In a cosmetic finger pump this part sweeps the cylinder, and with a cone on the plunger it also forms the outlet valve. All heights are from the stop face above it, 6.1 mm across, where it rests under 6.9 N: the cylinder tapers from 7.3 mm at 1.5 mm to 7.1 mm at −8.8 mm, with a 1 mm air hole at −0.7 mm that must be shut at rest; a 2.8 mm shank passes through, with a cone of 30 degrees to the axis that is 3.86 mm across at −1.4 mm and two 1 mm ports at 0.3 mm. The stem's foot, 5.1 mm across with a 3.7 mm bore 1.8 mm deep, comes down 0.8 mm to open the valve and then drives the part 5.2 mm against up to 3 bar, and the ports must never leak to the dry side; 2,000,000 a year are needed.

Three seals have to work in one piece without rubber, so it is moulded in soft LDPE.

Two opposed lips, 1.2 mm long and 0.3 mm thick at the tip, are 7.45 and 7.35 mm across. They are about 0.15 mm oversize at rest and 0.25 mm at the bottom. The air hole lies between them at rest, and chamber pressure spreads the lower one.

The 1.4 mm web has a conical seat from 3.8 mm inwards, which the plunger's cone meets with 0.06 mm of interference. The 3.1 mm hole leaves a passage round the shank.

Above it a sleeve stands 1.6 mm high with a 3.8 mm lip. It reaches 0.8 mm into the stem's bore at rest and 1.6 mm with the valve open, so it seals throughout.

The gate is a 0.2 mm film on the 6.95 mm waist, where nothing seals.

The model, in FreeCAD:

```python
"""Piston. Heights are from the web's underside, 1.4 mm below the stop face on which the web rests."""

from math import radians, tan
import FreeCAD as App
import Part
from FreeCAD import Vector

LAND = 0.3
BORE = 7.3
BORE_TAPER = 0.2
SEAT_ANGLE = 30
PISTON_D, PISTON_HOLE, PISTON_T, CUP_D = 6.95, 3.1, 1.4, 6.35
LIP_H, LIP_T, LIP_PRESS = 1.2, 0.3, 0.15  # the piston's two lips in the bore
GLAND_D = 3.7
SEAL_H = 1.6
SEAL_T = 0.25
SEAL_PRESS = 0.1
VALVE_D = 3.8
VALVE_LAND = 0.4


def turned(*corners):
    """Revolves an outline about Z. A corner is (diameter, z)."""
    points = [Vector(d / 2, 0, z) for d, z in corners]
    outline = Part.makePolygon(points + points[:1])
    return Part.makeSolid(outline.revolve(Vector(0, 0, 0), Vector(0, 0, 1), 360))


def valve_cone(d):
    """The corner at that diameter on the outlet's seat, from the piston's underside."""
    return d, (VALVE_D - d) / 2 / tan(radians(SEAT_ANGLE))


upper_d, top = BORE + LIP_PRESS, PISTON_T + LIP_H
lower_d = upper_d - BORE_TAPER / 2
sleeve_d, seal_d, tip = PISTON_HOLE + 2 * SEAL_T, GLAND_D + SEAL_PRESS, PISTON_T + SEAL_H

# Web with the outlet's seat, and two opposed lips
piston = turned((VALVE_D, 0), (CUP_D, 0), (lower_d - 2 * LIP_T, -LIP_H), (lower_d, -LIP_H), (PISTON_D, 0),
                (PISTON_D, PISTON_T), (upper_d, top), (upper_d - 2 * LIP_T, top), (CUP_D, PISTON_T), (PISTON_HOLE, PISTON_T),
                valve_cone(VALVE_D - VALVE_LAND))
piston = piston.makeFillet(0.1, [e for e in piston.Edges
                                 if isinstance(e.Curve, Part.Circle) and abs(e.Curve.Radius - CUP_D / 2) < 1e-4])

# Inner sleeve: it shuts the ports off from the dry side, and its lip stays in the stem's gland through the valve's lift
sleeve = turned((PISTON_HOLE, PISTON_T), (sleeve_d, PISTON_T), (sleeve_d, tip - 2 * LAND), (seal_d, tip),
                (seal_d - 2 * SEAL_T, tip), (PISTON_HOLE, tip - 2 * LAND))

result = piston.fuse(sleeve).removeSplitter()
Part.show(result)
```
